Wanted: the slider that links a screw drive to a push-pull rod in a powered hand brace. Use the screw's axis as y = z = 0 and the slider's rear face as x = 0. The nut is 6 mm square and 7 long, centred at x = 10, on a 4 mm screw, and the slider has to go on from above. A fixed 3 mm rail runs at z = 5.6. The rod runs at y = 8.2, z = -4.2, gripped in a steel block 6.5 long, 5.5 wide and 6 high, with the rod 2.2 above its foot and an M3 set screw on top. A magnet, 3 by 2, goes in the rear at y = -4.1, z = 4.9. Keep off the frame's web (y = -6.7) and floor (z = -3.5, out to y = 3.4), and a cable below it that reaches y = 4.7, z = -6.7. Force 147 N, peak 167 N, both ways; greased. 600 a year.

The rod pushes 9.2 mm off the screw's axis, so 147 N make 1.35 N m. Over a body 20 mm long that is about 68 N at each end of the rail's bore, and the screw is spared the bending. The same rail keeps the nut from turning.

PA12 slides well on a greased steel rail, and sintering forms the crossing pockets in one piece. I build it standing up, so that the long bores come out round.

The nut's pocket and the screw's slot are open below, so the body drops over both. A wing reaches out to y = 11 and takes the clamp block from the side; a 3.6 mm hole above lets the key reach its set screw. The wing bends at its root, so it has a sloping gusset above and stays thick below, down to z = -5.5, with a 0.4 mm fillet at the corner. Further down it steps back to y = 5.4, clear of the cable.

The frame's floor keeps that fillet small. At 0.8 mm it would pass the floor's edge at only 0.09 mm, less than the rail's play of 0.1 mm, and the slider could rub there; 0.4 mm leaves 0.26 mm. The root, 20 by 12 mm, sees only a few MPa at 167 N and needs no larger one.

The part in CadQuery (millimetres):

```python
"""Carriage."""

import cadquery as cq

PLAY = 0.3
GLUE_GAP = 0.1
ROD_BORE = 2.4
CLAMP_L = 6.5
CLAMP_W = 5.5
CLAMP_H = 6
CLAMP_ROD = 2.2
CLAMP_THREAD = (3, 4)
SCREW_D = 4
NUT_W = 6
NUT_L = 7
NUT_CORNER = 0.8
CARRIAGE_L = 20
FRAME_FLOOR = -3.5
FRAME_TOP = 8.1
FRAME_BACK = -8.2
FRAME_WEB = 1.5
FRAME_EDGE = 3.4
RAIL_D = 3
RAIL_Z = 5.6
RAIL_PLAY = 0.1
ROD_Y, ROD_Z, WING_SIDE, WING_FOOT, WING_TOP = 8.2, -4.2, 11, -7.5, 1.2  # the carriage's wing holds the rod's clamp
WING_BACK, WING_KNEE, WING_FILLET = 5.4, -5.5, 0.4  # its root is thick, down to the knee; under that, the motor's lead passes; the small fillet clears the floor's edge
HOME_MAGNET = (3, 2)
SENSOR_AT = (-4.1, 4.9)
DRIVE_CORNER = 3


def arch(half, top, foot):
    """Upright sides under a round top."""
    return (
        cq.Workplane("YZ")
        .moveTo(-half, top - half)
        .lineTo(-half, foot)
        .lineTo(half, foot)
        .lineTo(half, top - half)
        .threePointArc((0, top), (-half, top - half))
        .close()
    )


def rod_bore(y, z, length, d=ROD_BORE):
    """The rod's way along x."""
    return cq.Workplane("YZ").center(y, z).circle(d / 2).extrude(length)


def make_carriage():
    """It drops over the nut and runs on the rail. The rod's clamp slides into its wing from the side."""
    back, sole, root = FRAME_BACK + FRAME_WEB + PLAY, FRAME_FLOOR + PLAY, FRAME_EDGE + PLAY
    carriage = (
        cq.Workplane("YZ")
        .polyline([(back, sole), (root, sole), (root, WING_KNEE), (WING_BACK, WING_KNEE), (WING_BACK, WING_FOOT), (WING_SIDE, WING_FOOT), (WING_SIDE, WING_TOP),
                   (RAIL_D, FRAME_TOP), (back, FRAME_TOP)])
        .close()
        .extrude(CARRIAGE_L)
        .edges("|X and >Z")
        .fillet(DRIVE_CORNER)
        .edges(cq.selectors.NearestToPointSelector((CARRIAGE_L / 2, root, sole)))
        .fillet(WING_FILLET)
    )
    nut = (
        cq.Workplane("XY", origin=(CARRIAGE_L / 2, 0, NUT_W / 2 + RAIL_PLAY))
        .rect(NUT_L + RAIL_PLAY, NUT_W + 2 * RAIL_PLAY)
        .extrude(-2 * NUT_W)
        .edges("|Z")
        .fillet(NUT_CORNER)
    )
    screw = arch(SCREW_D / 2 + PLAY, SCREW_D / 2 + PLAY, FRAME_FLOOR).extrude(CARRIAGE_L)
    clamp = (
        cq.Workplane("XY", origin=(CARRIAGE_L / 2, ROD_Y - CLAMP_W / 2 - RAIL_PLAY, ROD_Z - CLAMP_ROD - RAIL_PLAY))
        .box(CLAMP_L + RAIL_PLAY, 2 * CLAMP_W, CLAMP_H + 2 * RAIL_PLAY, centered=(True, False, False))
    )
    clamp_screw = (
        cq.Workplane("XY", origin=(CARRIAGE_L / 2, ROD_Y, ROD_Z))
        .circle(CLAMP_THREAD[0] / 2 + PLAY)
        .extrude(FRAME_TOP - ROD_Z)
    )
    return (
        carriage
        .cut(nut)
        .cut(screw)
        .cut(clamp)
        .cut(clamp_screw)
        .cut(rod_bore(ROD_Y, ROD_Z, CARRIAGE_L))
        .cut(rod_bore(0, RAIL_Z, CARRIAGE_L, RAIL_D + 2 * RAIL_PLAY))
        .cut(rod_bore(*SENSOR_AT, HOME_MAGNET[1], HOME_MAGNET[0] + GLUE_GAP))
    )


result = make_carriage()
```
